Each rear arm of a small quadcopter holds a motor that pulls up to 14.5 N upward. Take the stack screw (M3) as origin and x along the arm. The motor's axis is at x = 111.5 mm, with four M3 screws on a 16 mm circle at 45 degrees to the arm, and its shaft end needs a 6.5 mm opening. Two plates 6 mm apart clamp the root as far as x = 14.7, with further M3 screws at (7.8, −0.7) and (9.5, 8.5). Behind the origin a key offers a 63-degree wedge notch, its point at x = −13, to stop the arm swinging. A broken arm must pull out along x with the stack screw only slackened. Carbon-fibre sheet cannot be had; two arms a kit make 8,000 a year.

The plates fix the thickness at 6 mm, so width is what I can choose. In phenolic laminate, drilled and routed from sheet, a 13.6 mm wide root sees 14.5 × 93.5 / (13.6 × 6²/6) = 17 MPa at x = 18, just outside the clamp, against about 100 MPa. Towards the motor the moment falls, so the arm tapers to about 10 mm before it widens into the motor's pad. The tip should rise about 2.4 mm at full thrust.

The root ends in a wedge that seats on both flanks of the notch. A 3.2 mm slot, open to the rear, splits it into a fork that slides off the slackened stack screw.

The screw at (9.5, 8.5) lies outside the straight root, so a lobe on that side puts 6 mm, two screw diameters, round it. Phenolic carries the thrust but may break in a hard landing.

The model, in CadQuery:

```python
"""Rear arm."""

import cadquery as cq

ARM_T = 6
M3_HOLE = 3.2
REAR_REACH = 111.5
REAR_BOLT = (7.8, -0.7)
REAR_POST = (9.5, 8.5)
ROOT_HALF, SHOULDER, TAPER_FROM = 6.8, -2, 24
NOSE, FORK_R = -13, 0.6  # wedge-shaped root, forked round the stack screw
POST_LOBE = [(18, ROOT_HALF, 3), (13.5, 14.5, 6), (4.5, 14.5, 6), (1.5, ROOT_HALF, 2)]  # at least two screw diameters from the axis of the screw at REAR_POST to the edge
NECK = (-23, 5, 22)
MOTOR_PAD = [(-7.5, 12, 3), (-0.5, 9.8, 6), (7, 11.8, 3), (17.5, 3.5, 3)]  # about the motor's axis
MOTOR_PCD, SHAFT_ROOM = 16, 6.5  # motor standard 16 x 16: four M3, 16 apart across the axis


def outline(corners):
    """A flat face through corners (x, y, radius)."""
    points = [(x, y) for x, y, r in corners]
    sketch = cq.Sketch().polygon(points + points[:1])
    for x, y, r in corners:
        sketch = sketch.reset().vertices(cq.selectors.NearestToPointSelector((x, y, 0))).fillet(r)
    return sketch.reset()


def about_x(half):
    return half + [(x, -y, r) for x, y, r in half[::-1] if y]


reach = REAR_REACH

flank = [(SHOULDER, ROOT_HALF, 3), (TAPER_FROM, ROOT_HALF, 30)] + [(reach + x, y, r) for x, y, r in [NECK] + MOTOR_PAD]
corners = about_x([(NOSE, 0, FORK_R)] + flank)
corners[2:2] = POST_LOBE[::-1]

arm = (
    cq.Workplane("XY")
    .placeSketch(outline(corners[::-1]))
    .extrude(ARM_T)
    .faces(">Z")
    .workplane(origin=(0, 0, ARM_T))
    .moveTo(NOSE / 2, 0)
    .slot2D(-NOSE + M3_HOLE, M3_HOLE)
    .cutThruAll()
    .pushPoints([REAR_BOLT, REAR_POST])
    .hole(M3_HOLE)
    .pushPoints([(reach, 0)])
    .hole(SHAFT_ROOM)
    .center(reach, 0)
    .polarArray(MOTOR_PCD / 2, 45, 360, 4)
    .hole(M3_HOLE)
)

result = arm.edges("|Z").edges("<X").fillet(FORK_R)
```
